- Sets the eye spacing of a binocular: a nut on a spindle moves it sideways, and it leads a pin on a swinging eyepiece housing.
- Datum: the nut's axis, along y.
- Nut: round plastic, 13 across and 20 long, moving 21 along y.
- Pin: 3 across, along x, reaching 6 into the gap described below. It travels between z = -25.6 and z = -39.1 as the housing swings.
- Gap for the part behind the housing: x = -30.6 to -24.0, with fixed metal on one side and the housing on the other. Fixed metal also closes it below z = -44.5.
- Between the gap and the nut, the housing rises to z = -13.4 at its highest swing; the part passes over it.
- Load: finger force from a small knob.
- Should run without grease next to optics.
- 480 a year.

The forces are a finger's, but the shape is awkward: a round eye at the nut, a step of 24 mm, then a thin blade down a 6.6 mm gap. Milled, it would waste most of a block. Printed in nylon powder it needs no tool at 480 a year, and PA12 slides on the pin without grease.

The blade is 6 mm thick and 12 wide, with 0.3 mm free on each side in the gap. Its slot is 3.2 mm wide for the 3 mm pin and 17.6 long; the pin needs 16.5 from end to end, so it never meets the slot's ends.

The eye is 17 mm outside with a 13.1 mm bore, and the nut is bonded into it. A sloping web joins eye and blade. The part is smoothed, dyed black and then painted black, against stray light. Blade and bore are masked before painting: paint would rub off in the slot and the gap, beside the optics, and the nut's glue needs bare nylon. The dye soaks in, and keeps the unpainted blade dark.

The part in OpenSCAD (millimetres):

```openscad
// Eye fork. About its nut, it reaches down behind the prism housing.

$fn = 96;
eps = 0.01;

STEREO_BASE = 25;
EYE_RANGE = [55, 75];
PORRO = [18, 16];

function polar(r, angle, centre = [0, 0]) = centre + r * [cos(angle), sin(angle)];

function unit(v) = v / norm(v);

// The points that round corner p, between its neighbours, to radius r.
function corner(before, p, after, r) =
    r == 0 ? [p] :
    let (
        u = unit(before - p),
        v = unit(after - p),
        k = r / abs(cross(u, v)),
        centre = p + (u + v) * k,
        reach = k * (1 + u * v),
        from = p + u * reach - centre,
        to = p + v * reach - centre,
        start = atan2(from[1], from[0]),
        turn = (atan2(to[1], to[0]) - start + 540) % 360 - 180,
        steps = ceil($fn * abs(turn) / 360)
    )
    [for (i = [0 : steps]) polar(r, start + turn * i / steps, centre)];

// A polygon, anticlockwise, whose corners [x, y, r] are rounded.
module rounded(corners) {
    n = len(corners);
    xy = [for (c = corners) [c[0], c[1]]];
    polygon([
        for (i = [0 : n - 1])
            each corner(xy[(i + n - 1) % n], xy[i], xy[(i + 1) % n], corners[i][2])
    ]);
}

SPINDLE_AT = [24, 59];
EYE_PIN = [34, 25];
FORK_X = [-6.3, -0.3];
EYE_OFFSET = PORRO[0] * sqrt(2);

// How far the housings are swung up from level.
function eye_swing(spacing) = acos((spacing - STEREO_BASE) / 2 / EYE_OFFSET);

// As [y, z].
function eye_pin_at(spacing) =
    polar(EYE_PIN[0], eye_swing(spacing) + EYE_PIN[1], [STEREO_BASE / 2, 0]);

back = FORK_X[0] - SPINDLE_AT[0];
front = FORK_X[1] - SPINDLE_AT[0];
low = eye_pin_at(EYE_RANGE[1])[1] - SPINDLE_AT[1];
high = eye_pin_at(EYE_RANGE[0])[1] - SPINDLE_AT[1];

module fork() {
    difference() {
        // drawn as (x, z)
        rotate([90, 0, 0])
            linear_extrude(12, center = true)
                difference() {
                    union() {
                        rounded([
                            [back, low - 5, 0],
                            [front, low - 5, 0],
                            [front, -11, 1],
                            [0, -8, 0],
                            [0, 6, 0],
                            [back, -4, 6]
                        ]);
                        circle(d = 17);
                    }
                    circle(d = 13.1);
                }

        // slot for the eye pin
        hull()
            for (z = [low - 0.5, high + 0.5])
                translate([back - eps, 0, z])
                    rotate([0, 90, 0])
                        cylinder(r = 1.6, h = front - back + 2 * eps);
    }
}

fork();
```
